This ring clamps a water meter's dial stack into its body and carries a hinged lid. Heights are from the body's rim.

- Body: male M100 × 1.5 from 0 to −11.5, then a 100.6 mm waist; it widens below −27.
- Stack: a flat slip ring, 96 mm outside, 56 bore, top at 1, pushes up with 12 kN. A 55.4 mm window rises through it to 2.4 and must stay visible.
- Lid: its rim, 102 mm across, rests at 6. Pin 3 × 30, axis 60.5 mm from the centre at 2.5. Three knuckles, 7 mm wide, 12.6 mm apart, radius 3.3.
- Open at 173 degrees, the lid must rest on the ring by its knuckles' flat backs, 3.3 mm from the pin axis and reaching 12.5 mm from it, with 50 N at 118.5 mm.
- Tightened by a hook tool; a seal wire must hold it.
- Dry side, flooded pit; 20,000 a year.

Brass CW617N is leaded, which is acceptable on the dry side. Hot forging gives grips, hinge ears and lid stop in one piece; the inside is then turned and the holes drilled.

A 5 mm lip with a 61 mm opening bears on the slip ring, and its bevel opens the view. The 12 kN bends the lip where it meets the wall, so the thread relief there has a 2 mm corner radius. About 8.3 mm of thread is engaged, at roughly 6 MPa in shear. Below the thread a wider skirt, 104.4 mm inside, clears the waist and ends at −24.

Three lugs take the tool. Two ears fit between the knuckles and grip the pin in 2.975 mm holes. Below the pin a face 32 mm wide or more leans 7 degrees, so all three knuckles meet it at 173. A lug and an ear each have a 2 mm wire hole.

CAD program (FreeCAD, mm):

```python
"""Head ring."""

import FreeCAD as App
import Part
from FreeCAD import Vector
from math import cos, radians, tan

HEAD_D = 100
BAND_Z = 108.5
RELIEF_W, RELIEF_OVER = 4.15, 0.2  # run-out of the inside threads
WIRE_D = 2
TOP_Z, RING_R, RING_H, LIP_T, RING_PARTING = 126, 55.5, 30, 5, -26.5
OPENING_R, BEVEL_R, BEVEL_H = 30.5, 36, 4
SKIRT_R, RELIEF_R = 52.2, 2  # the lip holds 12 kN at 16 bar, so the relief under it is rounded
LUG_R, LUG_W, LUG_TOP, LUG_HOLE = 61, 5.5, -7, (58.6, -19.5)
HINGE_R = 60.5
HINGE_DROP = 3.5
HINGE_PIN = 3
HINGE_L = 30
HINGE_SEAT = HINGE_PIN - 0.025
WIRE_HOLE = (62.3, -19.5)  # in a hinge ear, for the seal wire
HINGE_EAR_Y = 6.3
HINGE_EAR_W = 4
KNUCKLE_R = 3.3
KNUCKLE_W = 7
HINGE_W = 4 * HINGE_EAR_Y + KNUCKLE_W
LID_OPEN = 173


def lean(height, angle):
    return height * tan(radians(angle))


def turned(points, corner, radius):
    """The solid that a half section (r, z) sweeps about z, with one corner rounded."""
    section = Part.makePolygon([Vector(r, 0, z) for r, z in [*points, points[0]]])
    solid = Part.Face(section).revolve(Vector(0, 0, 0), Vector(0, 0, 1), 360)
    start = Vector(corner[0], 0, corner[1])
    rim = [
        edge
        for edge in solid.Edges
        if len(edge.Vertexes) == 1 and edge.Vertexes[0].Point.distanceToPoint(start) < 1e-6
    ]
    return solid.makeFillet(radius, rim)


def rounded_rect(length, width, radius, z):
    x, y = length / 2 - radius, width / 2 - radius
    corners = [(x, y, 0), (-x, y, 90), (-x, -y, 180), (x, -y, 270)]
    arcs = [
        Part.makeCircle(radius, Vector(cx, cy, z), Vector(0, 0, 1), angle, angle + 90)
        for cx, cy, angle in corners
    ]
    edges = []
    for arc, following in zip(arcs, arcs[1:] + arcs[:1]):
        end = arc.valueAt(arc.LastParameter)
        edges += [arc, Part.makeLine(end, following.valueAt(following.FirstParameter))]
    return Part.Wire(edges)


def pad(length, width, z0, z1, draft, radius):
    """A block from z0, where it has its size, to z1."""
    less = 2 * lean(abs(z1 - z0), draft)
    base = rounded_rect(length, width, radius, z0)
    top = rounded_rect(length - less, width - less, radius, z1)
    return Part.makeLoft([base, top], True, True)


def ring_forging():
    """Origin in the top face, hinge toward +x; the dies part under the lugs."""
    widest, past = RING_R + lean(-RING_PARTING, 3), 180 - LID_OPEN

    def stop(z, half):
        x = HINGE_R - KNUCKLE_R / cos(radians(past)) + lean(-HINGE_DROP - z, past)
        points = [(50, -half), (x, -half), (x, half), (50, half), (50, -half)]
        return Part.makePolygon([Vector(px, py, z) for px, py in points])

    forging = turned(
        [(0, -RING_H - 1), (widest - 0.3, -RING_H - 1), (widest, RING_PARTING), (RING_R, 1), (0, 1)],
        corner=(RING_R, 1),
        radius=2,
    )

    lug = pad(10.8, LUG_W + 0.5, RING_PARTING, LUG_TOP, 2, 1.2).translated(Vector(LUG_R - 5, 0, 0))
    for angle in (90, 180, 270):
        forging = forging.fuse(lug.rotated(Vector(0, 0, 0), Vector(0, 0, 1), angle))

    ear = pad(13.6, HINGE_EAR_W + 1.8, RING_PARTING, 1, 2, 1.2)
    for y in (HINGE_EAR_Y, -HINGE_EAR_Y):
        forging = forging.fuse(ear.translated(Vector(HINGE_R - 2, y, 0)))

    # all three knuckles of the open lid bear on this stop
    lid_stop = Part.makeLoft(
        [stop(RING_PARTING, HINGE_W / 2 + 1), stop(-10.5, HINGE_W / 2)], True, True
    )
    return forging.fuse(lid_stop).removeSplitter()


RING_THREAD = (BAND_Z - 1 - TOP_Z, -LIP_T - RELIEF_W)

r, wide, (low, high) = HEAD_D / 2, HEAD_D / 2 + RELIEF_OVER, RING_THREAD

machined = turned(
    [
        (0, -RING_H - 2),
        (70, -RING_H - 2),
        (70, -RING_H),
        (SKIRT_R, -RING_H),
        (SKIRT_R, low + r - SKIRT_R),
        (r, low),
        (r, high),
        (wide, high),
        (wide, -LIP_T),
        (OPENING_R, -LIP_T),
        (OPENING_R, -BEVEL_H),
        (BEVEL_R, 0),
        (70, 0),
        (70, 2),
        (0, 2),
    ],
    corner=(wide, -LIP_T),
    radius=RELIEF_R,
)

hinge_seat = Part.makeCylinder(
    HINGE_SEAT / 2, HINGE_L, Vector(HINGE_R, -HINGE_L / 2, -HINGE_DROP), Vector(0, 1, 0)
)
lug_hole = Part.makeCylinder(
    WIRE_D / 2, 8, Vector(-4, -LUG_HOLE[0], LUG_HOLE[1]), Vector(1, 0, 0)
)
wire_hole = Part.makeCylinder(
    WIRE_D / 2, 8, Vector(WIRE_HOLE[0], -HINGE_EAR_Y - 4, WIRE_HOLE[1]), Vector(0, 1, 0)
)

result = ring_forging().cut(machined).cut(hinge_seat).cut(lug_hole).cut(wire_hole).removeSplitter()
Part.show(result)
```
